The forearm sensor of a hand exoskeleton has one push button, pressed by a finger of the other hand. I need the cap. Measure down from the pod's outer face: the wall is 1.3 mm thick with a round hole of 12.2 mm, and the top of the switch is 4.9 mm down, on the hole's axis. The switch clicks at 4 N and moves 0.25 mm. A foam pad, 5 mm across and 1.5 thick, goes between cap and switch, and should be squeezed by 0.45 mm at rest, so that tolerances are taken up without pressing the switch. The cap must not fall out, and should lie flush. It goes in from inside. The need is 50 a year.

The visible disc is 11 mm across and flush with the pod, with a 0.2 mm chamfer. That leaves a ring 0.6 mm wide round it, which shows where to press. Below 0.6 mm the cap slopes out to 11.8 mm, which it reaches 1 mm down, so at rest it is guided with 0.2 mm all round and the ring has a bottom.

With a square step there, the cap could stick down. The step reaches only 0.7 mm up into the hole; the switch moves 0.25 mm, and a soft foam gives the other 0.45 mm and more before it passes on 4 N. The step then leaves the hole, can shift 0.6 mm sideways, and would catch under the wall by up to 0.4 mm. So its upper edge has a 0.4 mm chamfer at 45 degrees, from 11 to 11.8 mm across, which leads it back into the hole. The chamfer starts right at the disc, which is still in the hole, so no ledge is left to catch. The last 0.3 mm of the step keeps the full width and centres the cap at rest.

A flange 14 mm across and 0.9 thick lies behind the wall and keeps the cap in. The squeezed foam is 1.05 mm thick, so the stem must end 4.9 - 1.05 = 3.85 mm down; it is 5 mm across, like the pad. Sintered PA12, built face down, gives the face its best skin, and one piece does the guiding, the holding and the pressing.

The model, in build123d:

```python
"""Button."""

from build123d import *

POD_WALL = 1.3
BUTTON_D = 11
BUTTON_GAP = 0.6
POD_BOARD, POD_BOARD_Z = (37.4, 29.4, 1, 3.5), -7.8  # length, width, thickness, corner
SWITCH_H = 1.9
BUTTON_STEM, BUTTON_PAD_T, BUTTON_PAD_SQUEEZE = 5, 1.5, 0.45  # foam under the stem takes up the tolerances without pressing the switch
Z = Vector(0, 0, 1)


def rod(start, along, d, length, mode=Mode.ADD, at=Location()):
    """A cylinder from start along a direction; a hole when it is subtracted."""
    with Locations(at * Plane(start, z_dir=along).location):
        return Cylinder(d / 2, length, align=(Align.CENTER, Align.CENTER, Align.MIN), mode=mode)


with BuildPart() as button:
    rod((0, 0, -BUTTON_GAP), -Z, BUTTON_D + 2 * BUTTON_GAP - 0.4, POD_WALL - BUTTON_GAP)
    chamfer(button.edges().group_by(Axis.Z)[-1], BUTTON_GAP - 0.2)  # as wide as the step, to lead it back into the hole after a deep press
    rod((0, 0, 0), -Z, BUTTON_D, BUTTON_GAP)
    chamfer(button.edges().group_by(Axis.Z)[-1], 0.2)
    rod((0, 0, -POD_WALL), -Z, BUTTON_D + 3, 0.9)
    rod((0, 0, 0), -Z, BUTTON_STEM, -(POD_BOARD_Z + POD_BOARD[2] + SWITCH_H + BUTTON_PAD_T - BUTTON_PAD_SQUEEZE))

result = button.part
```
